A desktop pen plotter stands on two of these beams, one at the front and one at the rear, so 800 are needed a year. Measured from the middle of its length, two side beams 20 mm wide lie across its top, centred at 120 mm on each side, and must be carried over their full width. Rubber feet go underneath at 106 mm, the drawing bed is held on top at 85 mm, and brackets and a controller plate go on the upright faces. The buyer fits all of these with M3 to M5 screws and must be able to shift them along the beam while squaring the frame. The worst load is 90 N on one side beam. It's used indoors, sometimes in damp rooms.

Everything has to shift along the length and sit on all four sides, so I choose a 20 x 20 mm aluminium extrusion, 6063-T6, with a slot in each face. Each slot opens 9.2 mm wide at the face, narrows to 6.3 mm and widens to 11 mm behind the lips, so that a nut slides freely and pulls up against them.

The length is 260 mm, which ends flush with the side beams' outer faces. The feet stand 14 mm inside the side beams' centres, so 90 N gives only 90 x 14 = 1,260 N mm, little for this section.

It's a stock section, bought black anodised and sawn to length, with no drilling at all. The sawn ends stay bright. A 4.2 mm core hole runs through the middle.

The part in OpenSCAD (millimetres):

```openscad
// Cross beam.

$fn = 96;

CELL = 20;
CORE_D = 4.2;
BEAM_R = 1;
SLOT_HALF = [[4.6, 10], [3.15, 8.55], [3.15, 8.2], [5.5, 8.2], [5.5, 6.55], [2.85, 3.9]];
SIDE_X = 120;
CROSS_L = 2 * SIDE_X + CELL;
eps = 0.01;

function both_halves(half) =
    concat(half, [for (i = [len(half) - 1 : -1 : 0]) [-half[i][0], half[i][1]]]);

length = CROSS_L;

module slot() {
    // The mouth runs straight out past the face of the beam.
    mouth = SLOT_HALF[0] + [0, eps];
    polygon(both_halves(concat([mouth], SLOT_HALF)));
}

linear_extrude(height = length, center = true)
    difference() {
        offset(r = BEAM_R)
            square(CELL - 2 * BEAM_R, center = true);
        circle(d = CORE_D);
        for (angle = [0, 90, 180, 270])
            rotate(angle)
                slot();
    }
```
